Each of the 8,000 small gearmotors built a year for a classroom rover needs its motor end closed, against dust and through falls from a table. The cap meets a case of 22.8 x 12.3 mm outside and 20.7 x 10.2 mm inside; from that seam, the motor, 10 x 8 mm with its axis 5.4 mm off centre toward one end, stands 2.45 mm into the cap, its two tags 1.2 mm further, and a 2.5 mm foam pad must press on it, squeezed by about a quarter. Four tapping screws of 1.4 mm, with heads 2.7 mm wide and 1.15 mm high, enter from the cap's side at 9.6 and 4.25 mm from the centre lines, and two 1.2 mm leads leave side by side at the end away from the motor, where they will be tugged.

The foam sets the depth. Squeezed from 2.5 to 1.8 mm, it puts the floor 4.25 mm below the seam, and with a 1.05 mm wall the cap is 5.3 mm deep. It is moulded in polycarbonate, which is tough enough for the falls, and parts at its rim.

The screw heads sink into seats 1.2 mm deep, open toward the corners. So that the floor isn't cut through there, pads inside thicken each corner and leave 1.05 mm under the head. The pads stop 0.6 mm short of the motor.

Two tongues, 5 mm long, reach 1.5 mm into the case with 0.05 mm of play at its walls and keep the seam in line. They stand in the half without the motor, where there is room.

The leads leave through a notch 2.6 mm wide and 1.1 mm high in the rim. It is 0.1 mm shallower than the leads, so closing the cap pinches them, but that alone doesn't keep a tug from the solder. Each lead is flattened on two faces of about 0.5 x 1.05 mm; even at 5 MPa and with friction of 0.4, that holds 2 x 0.5 x 5 x 0.4 = 2 N, and a child's pull easily passes 10 N. So the two leads are knotted together inside the cap before it is closed, with some slack left toward the tags, and a tug ends at the cap's wall. The knot, about 6 mm across, can't pass the notch, and has room between the feet of the tongues, which stand 7.7 mm apart. It rises past the seam, but the case is open there for another 3.15 mm, which with the cap's 4.25 mm gives 7.4 mm of height.

The model, in OpenSCAD:

```openscad
// End cap. z = 0 is the outside of its floor, and the seam with the case lies at z = CAP_TOP; the motor stands toward -x.

$fn = 96;
eps = 0.01;

DRAFT = 0.6;
CASE_L = 22.8;
CASE_W = 12.3;
CASE_R = 0.8;
CASE_WALL = 1.05;
CASE_EDGE = 0.3;
CAP_TOP = 5.3;
TIE_XY = [9.6, 4.25];
TIE_CLEAR = 1.5;
TIE_SEAT_D = 3;
TIE_SEAT_Z = 1.2;
TIE_PAD_D = 5;
LEAD_NOTCH = [2.6, 1.1];  // pinches the leads; a knot in them, inside the cap, takes a tug
CAP_TONGUE = [5, 1.1, 1.5];
CAP_TONGUE_X = 4;
SIDES = [1, -1];

slope = tan(DRAFT);
length = CAP_TONGUE[0];
thick = CAP_TONGUE[1];
reach = CAP_TONGUE[2];
tongue_y = (CASE_W - thick) / 2 - CASE_WALL - 0.05;

module corners(x, y) {
    for (sx = SIDES, sy = SIDES)
        translate([sx * x, sy * y]) children();
}

// A block that has its size at its foot and narrows upward by the draft.
module drafted(length, width, height) {
    inset = 2 * height * slope;
    linear_extrude(height, scale = [1 - inset / length, 1 - inset / width])
        square([length, width], center = true);
}

// The outside narrows toward the floor, where its edge is rounded.
module case_body() {
    edge_x = CASE_R - (CAP_TOP - CASE_EDGE) * slope - CASE_EDGE / cos(DRAFT);
    steps = 16;
    edge = [for (i = [0:steps])
        let (a = -90 + (90 - DRAFT) * i / steps)
        [edge_x + CASE_EDGE * cos(a), CASE_EDGE + CASE_EDGE * sin(a)]];
    hull()
        corners(CASE_L / 2 - CASE_R, CASE_W / 2 - CASE_R)
            rotate_extrude()
                polygon(concat([[0, 0]], edge, [[CASE_R, CAP_TOP], [0, CAP_TOP]]));
}

module case_room() {
    r = CASE_R / 2;
    translate([0, 0, CASE_WALL])
        hull()
            corners(CASE_L / 2 - CASE_WALL - r, CASE_W / 2 - CASE_WALL - r)
                cylinder(h = CAP_TOP - CASE_WALL + eps,
                         r1 = r - (CAP_TOP - CASE_WALL) * slope,
                         r2 = r + eps * slope);
}

// Round about each case screw, and open toward its corner.
module corner_seats(diameter) {
    corners(TIE_XY[0] + diameter / 2, TIE_XY[1] + diameter / 2)
        offset(r = diameter / 2)
            square(diameter, center = true);
}

difference() {
    union() {
        difference() {
            case_body();
            case_room();
        }
        // Corner pads seat the screws, clear of the motor; two tongues pilot the cap in the case
        translate([0, 0, CASE_WALL - eps])
            linear_extrude(TIE_SEAT_Z + eps)
                intersection() {
                    corners(TIE_XY[0], TIE_XY[1]) circle(d = TIE_PAD_D);
                    square([CASE_L - CASE_WALL, CASE_W - CASE_WALL], center = true);
                }
        for (side = SIDES) {
            translate([CAP_TONGUE_X, side * (tongue_y + 0.25), CASE_WALL])
                drafted(length + 0.2, thick + 0.7, CAP_TOP - CASE_WALL);
            translate([CAP_TONGUE_X, side * tongue_y, CAP_TOP - eps])
                drafted(length, thick, reach + eps);
        }
    }
    translate([0, 0, -eps])
        linear_extrude(TIE_SEAT_Z + eps)
            corner_seats(TIE_SEAT_D);
    corners(TIE_XY[0], TIE_XY[1])
        translate([0, 0, -eps])
            cylinder(h = CAP_TOP + 1, d = TIE_CLEAR);
    translate([CASE_L / 2 - 2 * CASE_WALL, -LEAD_NOTCH[0] / 2, CAP_TOP - LEAD_NOTCH[1]])
        cube([4 * CASE_WALL, LEAD_NOTCH[0], LEAD_NOTCH[1] + eps]);
}
```
